An indoor rolling cart for bottles and jars uses this same piece at all three levels. Datum: the centre of its underside.

- 13 ±0.04 mm tubes enter from below and above, on axes 410 x 120 mm apart. Their ends stop 26 and 27 mm above the datum. Joints close by hand.
- At the lowest level, caster plugs enter from below instead: 13 mm across, 24 mm long, with 15.5 mm flanges bearing on the underside. Casters swing 4 mm below it, within 33 mm of each axis.
- At the top level, caps with 1.5 mm plates close the upper sockets, flush with the rim.
- Clip-on hooks need a 2.7 mm rim with a 1 mm ledge 12 mm down.
- Load: 31 N spread, sagging 3 mm at most after a year; 310 N mm on each tube joint.
- Room: 470 x 150 mm, 88 mm high with ribs.
- Damp rooms; water must drain.
- 600,000 a year.

One piece must grip tubes, plugs and caps, and drain. I mould it in PP, which does not rust and springs enough for a press fit. At 600,000 a year one mould pays.

It measures 430 x 140 x 54.5 mm, and is 62.5 mm high with its ribs. The walls grow from 1.8 mm just below the rim band to 2.2 mm at the foot, with draft on both faces. The band makes the rim 2.7 mm thick.

Each corner column has two 26 mm sockets, with a 1 mm web as the stop. The drafted bore clears the tube. Three ribs on a 12.9 mm circle grip it by 0.1 mm for 23 mm, so 310 N mm becomes two forces of about 20 N. The columns end 1.5 mm below the rim, which leaves room for the caps.

The 2 mm floor has 106 drain slots. Six cross ribs, 8 mm deep in the middle, stiffen it. Near the casters the ribs are only 2.5 mm deep.

The model, in FreeCAD:

```python
"""Tray."""

import FreeCAD as App
import Part
from FreeCAD import Vector
from math import atan2, degrees, hypot, radians, tan

DRAFT, LEAST_DRAFT = 1, 0.5  # degrees: walls; bores, columns and keels
EDGE_R = 0.5
GRIP = 0.1  # interference of the push fits, on the diameter
PLAY = 0.2
LEAD = 0.6  # lead-in chamfers
TRAY_L, TRAY_W, TRAY_H, CORNER_R = 430, 140, 54.5, 10
WALL, INSIDE_DRAFT, FLOOR = 1.7, 1.5, 2  # the wall at the rim; its draft thickens it toward the floor
BAND_H, BAND_T, BAND_CHAMFER = 12, 1, 0.7
SLOT_L, SLOT_W = 21, 3
SLOT_ROWS = [  # one quarter of the floor: y, first x, pitch, count
    (60.5, 15.5, 31, 6), (49, 16, 32.5, 4), (36, 16, 32, 3), (23, 15.5, 31, 2), (12, 0, 0, 1),  # along the side
    (44, 193, 0, 1), (34, 156, 31, 2), (21, 105.5, 30, 4),  # at the end
    (8, 77.5, 31, 4),
]
RIB_T, RIB_H, RIB_INSET, RIB_END = 1.2, 2.5, 6, 11  # ribs under the floor's edges: in from the rim, short of the tubes
RING_R, SPRUE_D = 19, 4  # ring rib round the sprue's stub, with diagonals to the corners
CROSS_RIBS, CROSS_PITCH = 3, 31  # across the floor in each half, between the slots
KEEL_H, KEEL_L = 8, 44  # their depth in the middle, and its length
COLUMN_D, COLUMN_DROP, MOUTH_D = 17, 1.5, 14.2  # COLUMN_DROP: its top below the rim
SOCKET_D, SOCKET_DEPTH, MOUTH_H, WEB_HOLE_D = 13.4, 26, 3, 9
GRIP_RIBS, GRIP_RIB_ARC = (45, 180, 270), 10  # degrees: where the ribs stand in the front left sockets, and their width
TUBE_D = 13
POST_X, POST_Y = TRAY_L / 2 - CORNER_R, TRAY_W / 2 - CORNER_R
POSTS = [(-POST_X, -POST_Y), (POST_X, -POST_Y), (POST_X, POST_Y), (-POST_X, POST_Y)]
INSIDE_R = CORNER_R - BAND_T - WALL
FOOT_R = CORNER_R - BAND_T - TRAY_H * tan(radians(DRAFT))
RIB_SPAN = TRAY_W - 2 * RIB_INSET
COLUMN_H, GRIP_D = TRAY_H - COLUMN_DROP, TUBE_D - GRIP
WEB = COLUMN_H - 2 * SOCKET_DEPTH
ORIGIN, UP = Vector(0, 0, 0), Vector(0, 0, 1)


def lean(depth, angle):
    """How far a face with this draft moves over this depth."""
    return depth * tan(radians(angle))


def plan(radius, z):
    """The tray's outline at this distance round the four tubes."""
    arcs = []
    for k, (x, y) in enumerate(POSTS):
        start = (180 + 90 * k) % 360
        arcs.append(Part.makeCircle(radius, Vector(x, y, z), UP, start, start + 90))
    edges = []
    for k, arc in enumerate(arcs):
        following = arcs[(k + 1) % len(arcs)]
        edges += [arc, Part.makeLine(arc.Vertexes[1].Point, following.Vertexes[0].Point)]
    return Part.Wire(edges)


def flared(radius, z, height, angle):
    """A block on the tray's outline that widens upward with this draft."""
    return Part.makeLoft([plan(radius, z), plan(radius + lean(height, angle), z + height)], True, True)


def bottom_edges(shape):
    """The edges of the lowest face."""
    return min(shape.Faces, key=lambda face: face.CenterOfMass.z).Edges


def turned(points, angle):
    """Revolves a profile, given as radius and height, round the Z axis."""
    corners = [Vector(r, 0, z) for r, z in points]
    return Part.Face(Part.makePolygon(corners + corners[:1])).revolve(ORIGIN, UP, angle)


def tray_room():
    """The room inside a tray, between its walls and its four columns."""
    post = Part.makeCone(COLUMN_D / 2 + lean(COLUMN_H, LEAST_DRAFT), COLUMN_D / 2, COLUMN_H)
    # each cone's seam points to the tray's corner, outside the room
    posts = [post.rotated(ORIGIN, UP, 225 + 90 * k).translated(Vector(x, y, 0)) for k, (x, y) in enumerate(POSTS)]
    room = flared(INSIDE_R - lean(TRAY_H - FLOOR, INSIDE_DRAFT), FLOOR, TRAY_H, INSIDE_DRAFT).cut(posts)
    room = room.makeFillet(WALL / 2, [edge for edge in room.Edges if edge.BoundBox.ZLength > COLUMN_H / 2])
    return room.makeFillet(EDGE_R, bottom_edges(room))


def sockets():
    """The room in one column: two sockets for 13 mm stock tube, whose core pins meet in the web between them.
    Three ribs grip the tube from the lead-in to the web. Two stand on the tray's walls and locate it;
    the third stands on the column's free side, which gives like a spring."""
    bottom, mouth = WEB / 2, COLUMN_H / 2
    socket = turned(
        [(0, bottom), (SOCKET_D / 2, bottom),
         (SOCKET_D / 2 + lean(SOCKET_DEPTH, LEAST_DRAFT), mouth - LEAD), (MOUTH_D / 2, mouth), (0, mouth)],
        360,
    )
    rib = turned(
        [(GRIP_D / 2, bottom), (MOUTH_D / 2, bottom), (MOUTH_D / 2, mouth - PLAY), (GRIP_D / 2, mouth - MOUTH_H)],
        GRIP_RIB_ARC,
    )
    for angle in GRIP_RIBS:
        socket = socket.cut(rib.rotated(ORIGIN, UP, angle - GRIP_RIB_ARC / 2))
    web_hole = Part.makeCylinder(WEB_HOLE_D / 2, WEB, Vector(0, 0, -bottom))
    return web_hole.fuse([socket, socket.mirror(ORIGIN, UP)])


def keel():
    """Deepens a cross rib toward the middle of its span."""
    sections = []
    for width, length, z in (
        (RIB_T, RIB_SPAN - RIB_T, -RIB_H),
        (RIB_T - 2 * lean(KEEL_H - RIB_H, LEAST_DRAFT), KEEL_L, -KEEL_H),
    ):
        x, y = width / 2, length / 2
        corners = [Vector(-x, -y, z), Vector(x, -y, z), Vector(x, y, z), Vector(-x, y, z)]
        sections.append(Part.makePolygon(corners + corners[:1]))
    return Part.makeLoft(sections, True, True)


def floor_rib(length, width, x=0, y=0):
    """A straight rib under the floor, centred on this point."""
    return Part.makeBox(length, width, RIB_H, Vector(x - length / 2, y - width / 2, -RIB_H))


def drain_slot():
    """The room in one drain slot, along X."""
    r = SLOT_W / 2
    x = SLOT_L / 2 - r
    outline = Part.Wire([
        Part.makeLine(Vector(-x, -r, 0), Vector(x, -r, 0)),
        Part.Arc(Vector(x, -r, 0), Vector(x + r, 0, 0), Vector(x, r, 0)).toShape(),
        Part.makeLine(Vector(x, r, 0), Vector(-x, r, 0)),
        Part.Arc(Vector(-x, r, 0), Vector(-x - r, 0, 0), Vector(-x, -r, 0)).toShape(),
    ])
    return Part.Face(outline).extrude(Vector(0, 0, FLOOR))


slots = {(a * (x + k * pitch), b * y) for y, x, pitch, count in SLOT_ROWS
         for k in range(count) for a in (-1, 1) for b in (-1, 1)}
across = [(side * (k + 1) * CROSS_PITCH, 0) for k in range(CROSS_RIBS) for side in (-1, 1)]
room, column, belly = tray_room(), sockets(), keel()

tray = flared(FOOT_R, 0, TRAY_H, DRAFT)
tray = tray.makeFillet(EDGE_R, bottom_edges(tray))
# rim band
band = flared(FOOT_R + BAND_T + lean(TRAY_H - BAND_H, DRAFT), TRAY_H - BAND_H, BAND_H, DRAFT)
band = band.makeChamfer(BAND_CHAMFER, bottom_edges(band))
tray = tray.fuse(band).removeSplitter().cut(room)

# ribs under the floor
diagonal, slant = 2 * (hypot(POST_X, POST_Y) - RIB_END), degrees(atan2(POST_Y, POST_X))
below = Vector(0, 0, -RIB_H)
ring = Part.makeCylinder(RING_R + RIB_T / 2, RIB_H, below).rotated(ORIGIN, UP, slant)  # its seam is in a diagonal
ribs = ring.fuse([floor_rib(diagonal, RIB_T).rotated(ORIGIN, UP, angle) for angle in (-slant, slant)])
ribs = ribs.cut(Part.makeCylinder(RING_R - RIB_T / 2, RIB_H, below))
straight = [floor_rib(2 * (POST_X - RIB_END), RIB_T, 0, y) for y in (-RIB_SPAN / 2, RIB_SPAN / 2)]
straight += [floor_rib(RIB_T, 2 * (POST_Y - RIB_END), x, 0) for x in (RIB_INSET - TRAY_L / 2, TRAY_L / 2 - RIB_INSET)]
straight += [floor_rib(RIB_T, RIB_SPAN, x, y) for x, y in across]
ribs = ribs.fuse(straight).removeSplitter()
tray = tray.fuse(ribs).removeSplitter()
inside_x, inside_y = (TRAY_L - RIB_INSET) / 2, (TRAY_W - RIB_INSET) / 2  # between the ribs and the floor's outline
inside = App.BoundBox(-inside_x, -inside_y, -EDGE_R, inside_x, inside_y, EDGE_R)
tray = tray.makeFillet(EDGE_R, [edge for edge in tray.Edges if inside.isInside(edge.BoundBox)])
tray = tray.fuse([belly.translated(Vector(x, y, 0)) for x, y in across])

# the sprue's stub, cut off level with the keels
stub = Part.makeCone(SPRUE_D / 2, SPRUE_D / 2 - lean(KEEL_H, DRAFT), KEEL_H, ORIGIN, Vector(0, 0, -1))
tray = tray.fuse(stub).removeSplitter()

# drain slots
slot = drain_slot()
tray = tray.cut([slot.translated(Vector(x, y, 0)) for x, y in sorted(slots)])

for k, (x, y) in enumerate(POSTS):
    tray = tray.cut(column.rotated(ORIGIN, UP, 90 * k).translated(Vector(x, y, COLUMN_H / 2)))

result = tray
Part.show(result)
```
